A robot hand closes its fingers, all together, against a fixed thumb to hold a pencil or a 50 g object. The job is the moving finger part, for left and right hands, 50 a year in all. Measure from the grasp axis, which runs along y; z is up. The palm between is 46 mm wide and reaches 13.5 mm below the axis, its servo housing 23.4 mm; the fingers swing 60 degrees open. On one side is a servo horn, its face at y 24, with M2 threads 7 mm either side of the axis along x. On the other is a 7.92 mm pivot bush, reaching from 23 to 25.9 mm out and ending in an 11 mm flange; in the other hand these sides are swapped. Round caps with 21.08 mm beaded spigots, 1.5 long and hollowed 20 mm wide over the screws and the flange, hide both ends. The thumb's tip lies near x -18, z -39. The servo stalls at 0.15 N m. Grip tape 10 mm wide is stuck on later.

One servo moves all the fingers, so they can be one piece: a hollow block 55 mm wide with a cheek on each side of the palm. Grooves 2.6 mm wide and 1 mm deep divide it into four fingers, each wide enough for the tape. I sinter it in PA12. The hollow opens toward the palm, so the powder comes out.

The inner side is a hollow curve of 15 mm radius that wraps round the thumb's tip and traps a pencil behind it. The fingertips end 65.5 mm below the axis, where the servo's stall gives 2.3 N. A pencil behind the thumb's tip lies only about 30 mm below the axis and gets 5 N. The thumb presses 9 mm from one cheek. If a strip of the inner wall 10 mm wide took that alone over the 48 mm between the cheeks, it would bend with 5 x 9 x 39 / 48 = 37 N mm, which is 22 MPa in the 1 mm under a groove. PA12 bears about 45 MPa, so walls of 2 mm, 1 mm under the grooves, are enough.

The cheeks are 3.5 mm thick. A blind seat sintered into each leaves 1.5 mm for the screws; its land is reamed to 21 mm and takes the cap. Both cheeks have the two horn holes and an 8.2 mm bush hole, so turning the piece round makes it fit the other hand.

CAD program (build123d, mm):

```python
"""Fingers. Four fingers in one, with a cheek each side of the palm; both hands take the same piece."""

import math
from build123d import *

SHEET = 1.5  # floor of each cap seat, under the screw heads
RIM = 1.0  # blend on the outer edges
M2_CLEAR = 2.4
HORN_FACE = 20.5
MICRO_HORN_HOLE = 7.0
CHEEK = HORN_FACE + SHEET
COVER = 24.0
IDLER_BORE = 8.0
CAP_SEAT = 21.0
CAP_LAND = 0.6
CAP_BEAD = 0.1
PAD_H, PAD_FLANK = 1.5, 4.0  # raised panels with sloping flanks
PALM_W = 23.0
FINGER_IN, FINGER_W, FINGER_ROOT = PALM_W + 1, 27.5, -14.3
FINGER_SIDE = [(0, 0, 12), (-25, -29, -15), (-16, -57, 8.5), (3.5, -33, 8)]
FINGER_PAD = [(3, -18, 2.5), (-2.5, -18, 2.5), (-17, -31, -12), (-16, -57, 3.8), (3, -33, 3.5)]
FINGER_GROOVE, FINGER_WALL, FINGERS = (2.6, 1.0), 2.0, 4
BACK = Plane.XZ
BOTH = (-1, 1)
CUT = Mode.SUBTRACT
ON_END = (Align.CENTER, Align.CENTER, Align.MIN)


def outline(plane, arcs, inset=0.0):
    """A sketch of arcs joined by their common tangents."""
    arcs = [(Vector(a[0], a[1]), a[2] - inset if a[2:] and a[2] else 0) for a in arcs]
    normals = [math.atan2((b - a).Y, (b - a).X) - math.acos((r - s) / (b - a).length) for (a, r), (b, s) in zip(arcs, arcs[1:] + arcs[:1])]
    on = lambda arc, angle: arc[0] + Vector(math.cos(angle), math.sin(angle)) * arc[1]
    with BuildSketch(plane) as sketch:
        with BuildLine():
            for k, arc in enumerate(arcs):
                start, end, way = normals[k - 1], normals[k], math.copysign(1, arc[1])
                if arc[1]:
                    ThreePointArc(on(arc, start), on(arc, start + way * (way * (end - start) % math.tau) / 2), on(arc, end))
                Line(on(arc, end), on(arcs[(k + 1) % len(arcs)], end))
        make_face()
    return sketch.sketch


def plate(plane, arcs, start, end, inset=0.0, mode=Mode.ADD):
    """Extrudes an outline between two distances from its plane."""
    extrude(outline(plane.offset(start), arcs, inset), amount=end - start, dir=plane.z_dir, mode=mode)


def pins(plane, spots, d, start, end, mode=Mode.ADD):
    """Round bosses at spots of a plane, between two distances from it."""
    with Locations(plane.offset(min(start, end))), Locations(*spots):
        Cylinder(d / 2, abs(end - start), align=ON_END, mode=mode)


def holes(plane, spots, d, start, end):
    pins(plane, spots, d, start, end, CUT)


def raised(plane, arcs, face, height=PAD_H, flank=PAD_FLANK):
    """A raised panel with sloping flanks on the face at that distance from the plane."""
    loft([outline(plane.offset(face), arcs), outline(plane.offset(face + math.copysign(height, face)), arcs, flank)], ruled=True)


def cap_seats(plane, spots, faces=(-COVER, COVER), depth=COVER - CHEEK):
    """A short land in each face, and behind it a relief for the bead of the cap."""
    r, relief = CAP_SEAT / 2, 3 * CAP_BEAD
    section = [(0, 0), (r, 0), (r, CAP_LAND), (r + relief, CAP_LAND + relief), (r + relief, depth), (0, depth)]
    for face in faces:
        inward = plane.z_dir * -math.copysign(1, face)
        for spot in spots:
            at = plane.from_local_coords((*spot, face))
            revolve(outline(Plane(at, x_dir=plane.x_dir, z_dir=plane.x_dir.cross(inward)), section), Axis(at, inward), mode=CUT)


def end_edges(part, axis):
    """The outer edges of the two faces that lie furthest apart along an axis."""
    faces = part.faces().filter_by(axis).group_by(axis)
    return [edge for face in faces[0] + faces[-1] for edge in face.outer_wire().edges()]


def slab(plane, arcs, half, blend, inset=0.0):
    """An outline extruded both ways with blended edges: the skin of a shell or, with an inset, its room."""
    with BuildPart() as body:
        plate(plane, arcs, inset - half, half - inset, inset)
        fillet(end_edges(body, Axis((0, 0, 0), plane.z_dir)), max(blend - inset, 0.9))
    return body.part


width, deep = FINGER_GROOVE
with BuildPart() as groove:
    plate(BACK, FINGER_SIDE, -width / 2, width / 2, -1)
    plate(BACK, FINGER_SIDE, -width, width, deep, CUT)
with BuildPart() as fingers:
    add(slab(BACK, FINGER_SIDE, FINGER_W, RIM))
    with Locations(*[(0, FINGER_W * (2 * k / FINGERS - 1), 0) for k in range(1, FINGERS)]):
        add(groove.part, mode=CUT)
    plate(BACK, FINGER_SIDE, -FINGER_IN, FINGER_IN, FINGER_WALL, CUT)
    plate(BACK, [(-30, -26), (0, -26), (0, FINGER_ROOT), (30, FINGER_ROOT), (30, 30), (-30, 30)], -FINGER_IN, FINGER_IN, mode=CUT)
    for s in BOTH:
        raised(BACK, FINGER_PAD, s * FINGER_W, 0.8, 1.2)
    cap_seats(BACK, [(0, 0)], (-FINGER_W, FINGER_W), FINGER_W - FINGER_IN - SHEET)
    holes(BACK, [(0, 0)], IDLER_BORE + 0.2, -FINGER_W, FINGER_W)
    holes(BACK, [(s * MICRO_HORN_HOLE, 0) for s in BOTH], M2_CLEAR, -FINGER_W, FINGER_W)

result = fingers.part
```
